The base carries a 10 kg robot arm and houses its waist motor and wiring. Datum: waist axis at the foot's underside; x across, y to the rear, z up.

- Floor plate: four M10 threads at (±102, ±79), 6 mm dowels at (±102, 0). A hatch in it, 100 wide and 148 long, has its middle at y = 80.
- Gear case on top at z = 193, 228 across. Its sump hangs to z = 137: 118 round, with a lobe 84 wide reaching y = 107. Ten M8 screws on a 160 circle, every 30° from 15° except 75° and 105°; dowels at (±69.3, -40).
- Motor, 80 square and 168 high with its pinion, hanging at y = 65 down to z = 4.5; it must leave through the rear.
- Connector plate 102 × 146 at y = 160, z = 108; M4 screws at ±38, ±66.
- Front cover at y = -88, z = 119; M5 screws at ±60, ±57.
- Circuit board at y = -48, z = 96; M3 screws at ±44.5, ±12.
- Two earth lugs above the board, also at y = -48; M4 screws at x = ±45.5, z = 128.

A runaway arm tilts the base with 3,300 N m and twists it with 2,270 N m. Indoors, oil mist. 300 a year.

The base is a box with two large openings that takes heavy blows, so I sand-cast it in ductile iron on one core. At 300 a year a pattern pays and a permanent mould doesn't.

Walls are cast about 10 mm thick with 1° of draft. Milling the seats for cover and plate leaves 5 to 7.5 mm of the front and rear walls; the lower M5 and M4 threads there still get 5.6 and 5.2 mm, more than their diameter. The roof is 23 mm, so the M8 threads go 15 deep and their drill points still end in metal. The roof's opening clears the sump by 3 mm all round. That leaves too little under the gear case at the lobe's two rear corners: the opening reaches 113.4 mm from the axis and the gear case 114, less 0.5 for its broken edge. A core 1 mm out opens a slit to the oil mist, so a 5 mm bead of silicone sealant goes along the gear case's rear edge, past both corners, once it is screwed down. It is cut and laid anew whenever the gear case comes off; the motor leaves without that.

The foot is 242 × 196 and 22 high, and runs on round the tail. In a forward blow the rear screws pull over 79 + 98 = 177 mm: 3,300 / 0.177 / 2 = 9.3 kN each, which M10 carries. A rib runs out to each rear anchor.

The rear window is 86 × 118, so the 80 mm motor passes: it is let down into the floor plate's hatch, slid back and tipped out. The front window is 104 × 100, for access to the board, which sits on two cast ledges. The foot's underside, the top and the seats for cover, plate and board are milled; the outer walls stay as cast and are painted.

CAD program (CadQuery, mm):

```python
"""Base."""

import math
import cadquery as cq

PITCH = {3: 0.5, 4: 0.7, 5: 0.8, 8: 1.25}
TAP_DRILL = {3: 2.5, 4: 3.3, 5: 4.2, 8: 6.8}
CLEARANCE = {10: 11}
POINT = 140  # drill point
EDGE_BREAK = 0.5
DOWEL_D, DOWEL_L = 6, 16
DOWEL_SLOT = 8  # the length of the slot for a dowel that only clocks a piece
TIGHT = 0.02  # interference of dowels and of a bearing's tight ring; a dowel's sliding hole is as much over
DRAFT, STOCK = 1.5, 2.5  # sand castings


def polar(radius, angle):
    return radius * math.cos(math.radians(angle)), radius * math.sin(math.radians(angle))


def corners(x, y):
    return [(x, y), (-x, y), (-x, -y), (x, -y)]


def top(z, x=0, y=0):
    return cq.Workplane("XY", origin=(x, y, z))


def bottom(z, x=0, y=0):
    return cq.Workplane(cq.Plane((x, y, z), (1, 0, 0), (0, 0, -1)))


def near(y, x=0, z=0):
    return cq.Workplane("XZ", origin=(x, y, z))


def far(y, x=0, z=0):
    return cq.Workplane(cq.Plane((x, y, z), (1, 0, 0), (0, 1, 0)))


FOOT_W, FOOT_D, FOOT_H, FOOT_R = 242, 196, 22, 20
ANCHORS, ANCHOR_SEAT = corners(102, 79), FOOT_H - 2
FOOT_DOWELS = ((102, 0), (-102, 0))
BASE_H, BASE_WALL, BASE_ROOF, BASE_DRAFT = 193, 10, 23, 1
BASE_HALF, BASE_FRONT, BASE_KNEE = 90, -93, 10
TAIL_HALF, TAIL_Y = 59, 165  # room for the connectors, and for the waist motor to slide clear of the gear case
TAIL_SLOPE = (TAIL_HALF - BASE_HALF) / (TAIL_Y - BASE_KNEE)
RIB_Y, RIB_OUT, RIB_H, RIB_T = 60, 92, 70, 10
COVER_Y = -88
COVER_Z = 119
COVER_HOLES = corners(60, 57)
PANEL_Y = TAIL_Y - 5
PANEL_Z = 108
PANEL_H = 146
PANEL_HOLES, PANEL_WINDOW = corners(38, 66), (86, 118, 9)  # the window passes the waist motor
FRONT_WINDOW = (104, 100, 9)
BOARD_Y = -48
BOARD_Z = 96
BOARD_HOLES = corners(44.5, 12)
LEDGE_X, LEDGE_Z, LEDGE_H, LEDGE_T = 40, 106, 56, 14  # its two ledges
BOND_SPOTS = [(45.5, 128), (-45.5, 128)]  # x and z of the earth screws on them
MODULE = 1
PINION_TEETH = 33
WHEEL_TEETH = 97
MOTOR_Y = MODULE * (PINION_TEETH + WHEEL_TEETH) / 2
SUMP_D = 118
LOBE = 84
LOBE_R = 17
SUMP_GAP = 3  # leaves so little under the gear case at the lobe's rear corners that a bead of sealant closes the joint there
DECK_DOWELS = [polar(80, -30), polar(80, 210)]
WAIST_BOLTS = [polar(80, 15 + 30 * k) for k in range(12)]
DECK_BOLTS = [(x, y) for x, y in WAIST_BOLTS if y < 0 or abs(x) > LOBE / 2]  # the other two end in the gear case


def point(d):
    return d / 2 / math.tan(math.radians(POINT / 2))


def bore(on, spots, size, depth, drill, reach):
    """Blind holes with the drill's pointed end below them."""
    tool = (
        cq.Workplane("XZ")
        .polyline([
            (0, 0), (size / 2, 0), (size / 2, -depth),
            (drill / 2, -depth), (drill / 2, -reach), (0, -reach - point(drill)),
        ])
        .close()
        .revolve(360, (0, 0, 0), (0, 1, 0))
        .val()
    )
    return on.pushPoints(spots).eachpoint(lambda spot: tool.moved(spot), True)


def tapped(on, spots, size, depth):
    """Threads are plain, at the major diameter."""
    return bore(on, spots, size, depth, TAP_DRILL[size], depth + 2.5 * PITCH[size])


def dowelled(on, spots, slides=False):
    depth = DOWEL_L / 2 + 1
    return bore(on, spots, DOWEL_D + (TIGHT if slides else -TIGHT), depth, DOWEL_D - 0.2, depth + 1.5)


def plain(on, spots, d, amount):
    return on.pushPoints(spots).circle(d / 2).extrude(amount)


def window(on, w, h, r, amount):
    """A block along y with four round corners."""
    return on.rect(w, h).extrude(amount).edges("|Y").fillet(r)


def tail_half(y, inset):
    """Half the tail's width at y, so far inside the walls' outline."""
    return BASE_HALF + TAIL_SLOPE * (y - BASE_KNEE) - inset * math.hypot(1, TAIL_SLOPE)


def symmetric(right):
    """A sketch from the corners of its right half, front to rear."""
    return cq.Sketch().polygon([*right, *[(-x, y) for x, y in reversed(right)], right[0]])


def base_outline(inset):
    """The walls' outline at the foot, or one that lies so far inside it."""
    knee = BASE_KNEE + inset * (math.hypot(1, TAIL_SLOPE) - 1) / TAIL_SLOPE
    rear = TAIL_Y - inset
    return (
        symmetric([
            (BASE_HALF - inset, BASE_FRONT + inset),
            (BASE_HALF - inset, knee),
            (tail_half(rear, inset), rear),
        ])
        .vertices("not (<Y or >Y)").fillet(80)
        .reset()
        .vertices("<Y or >Y").fillet(11)
        .reset()
    )


def wall_edge(y, z, half):
    """Across the wall that stands on the foot at y, at that height."""
    out = math.copysign(1, y)
    face = y + out * (FOOT_H - z) * math.tan(math.radians(BASE_DRAFT))
    return (
        cq.Workplane("YZ")
        .polyline([
            (face - out * EDGE_BREAK, z),
            (face + out * EDGE_BREAK, z + 2 * EDGE_BREAK),
            (face + out * EDGE_BREAK, z - 2 * EDGE_BREAK),
        ])
        .close()
        .extrude(half, both=True)
    )


# foot
foot = (
    symmetric([
        (FOOT_W / 2, -FOOT_D / 2),
        (FOOT_W / 2, FOOT_D / 2),
        (tail_half(FOOT_D / 2, -9), FOOT_D / 2),
        (tail_half(TAIL_Y + 9, -9), TAIL_Y + 9),
    ])
    .vertices("not (<X or >X or <Y or >Y)").fillet(12)
    .reset()
    .vertices("<X or >X").fillet(FOOT_R)
    .reset()
    .vertices(">Y").fillet(11)
    .reset()
)
skin = top(0).placeSketch(foot).extrude(FOOT_H, taper=DRAFT).faces(">Z").edges().fillet(2)

# walls
skin = skin.union(top(FOOT_H).placeSketch(base_outline(0)).extrude(BASE_H - FOOT_H, taper=BASE_DRAFT))
foot_top = skin.faces("|Z").faces(">Z[1]").val()
skin = skin.newObject(foot_top.innerWires()[0].Edges()).fillet(3)

# a rib to each rear anchor
rib_foot = cq.Sketch().rect(2 * RIB_OUT, RIB_T).vertices().fillet(2).reset()
rib_top = cq.Sketch().rect(2 * (RIB_OUT - 22), RIB_T - 4).vertices().fillet(2).reset()
ribs = (
    top(FOOT_H - 1, 0, RIB_Y)
    .placeSketch(rib_foot, rib_top.moved(cq.Location(cq.Vector(0, 0, RIB_H + 1))))
    .loft()
)
skin = skin.union(ribs)

# room
room = (
    top(0)
    .placeSketch(base_outline(BASE_WALL - 0.5))
    .extrude(BASE_H - BASE_ROOF, taper=BASE_DRAFT)
    .faces(">Z").edges().fillet(4)
)
for x in (LEDGE_X + 30, -LEDGE_X - 30):  # ledges for the board and the earth screws
    room = room.cut(window(far(BOARD_Y - STOCK, x, LEDGE_Z), 60, LEDGE_H, 4, LEDGE_T + STOCK))

# the opening that the gear case's sump passes, with the motor's lobe
sump_r, lobe_half = SUMP_D / 2 + SUMP_GAP, LOBE / 2 + SUMP_GAP
lobe_start = math.sqrt(sump_r**2 - lobe_half**2)
lobe_end = MOTOR_Y + LOBE / 2 + SUMP_GAP
sump = (
    top(BASE_H - BASE_ROOF - 5)
    .moveTo(lobe_half, lobe_start)
    .lineTo(lobe_half, lobe_end)
    .lineTo(-lobe_half, lobe_end)
    .lineTo(-lobe_half, lobe_start)
    .threePointArc((0, -sump_r), (lobe_half, lobe_start))
    .close()
    .extrude(BASE_ROOF + 5)
    .edges("|Z").edges("<Y").fillet(12)
    .edges("|Z").edges(">Y").fillet(LOBE_R + SUMP_GAP)
)
base = skin.cut(room.union(sump))

# foot: anchors and dowels
base = (
    base
    .cut(plain(top(ANCHOR_SEAT), ANCHORS, 19, 4))
    .cut(plain(top(0), ANCHORS, CLEARANCE[10], FOOT_H))
    .cut(dowelled(bottom(0), [FOOT_DOWELS[0]], slides=True))
    .cut(top(0, *FOOT_DOWELS[1]).slot2D(DOWEL_SLOT, DOWEL_D + TIGHT).extrude(DOWEL_L / 2 + 1))
)

# deck: reducer screws and dowels
base = base.cut(tapped(top(BASE_H), DECK_BOLTS, 8, 15)).cut(dowelled(top(BASE_H), DECK_DOWELS))

# front: cover seat, window and screws
base = (
    base
    .cut(near(COVER_Y, 0, COVER_Z + 10).rect(2 * BASE_HALF + 20, BASE_H).extrude(6))
    .cut(window(near(COVER_Y, 0, COVER_Z), *FRONT_WINDOW, -BASE_WALL - 1))
    .cut(plain(near(COVER_Y, 0, COVER_Z), COVER_HOLES[2:], 5, -BASE_WALL))
    .cut(tapped(near(COVER_Y, 0, COVER_Z), COVER_HOLES[:2], 5, 10))
)

# ledges: board seat, board screws and earth screws
base = (
    base
    .cut(window(near(BOARD_Y, 0, LEDGE_Z), FRONT_WINDOW[0], LEDGE_H + 14, 9, STOCK + 1))
    .cut(tapped(near(BOARD_Y, 0, BOARD_Z), BOARD_HOLES, 3, 8))
    .cut(tapped(near(BOARD_Y), BOND_SPOTS, 4, 8))
)

# rear: panel seat, window and screws
base = (
    base
    .cut(far(PANEL_Y, 0, PANEL_Z).rect(2 * TAIL_HALF + 20, PANEL_H + 4).extrude(6))
    .cut(window(far(PANEL_Y, 0, PANEL_Z), *PANEL_WINDOW, -BASE_WALL - 1))
    .cut(plain(far(PANEL_Y, 0, PANEL_Z), PANEL_HOLES[:2], 4, -BASE_WALL))
    .cut(tapped(far(PANEL_Y, 0, PANEL_Z), PANEL_HOLES[2:], 4, 9.5))
)

# broken edges under the cover, and under and over the plate
base = (
    base
    .cut(wall_edge(BASE_FRONT, COVER_Z + 10 - BASE_H / 2, BASE_HALF))
    .cut(wall_edge(TAIL_Y, PANEL_Z - (PANEL_H + 4) / 2, TAIL_HALF))
    .cut(wall_edge(TAIL_Y, PANEL_Z + (PANEL_H + 4) / 2, TAIL_HALF))
)
for side in (">Z", "<Z"):
    outline = base.faces(side).val().outerWire()
    base = base.newObject(outline.Edges()).chamfer(EDGE_BREAK)

result = base
```
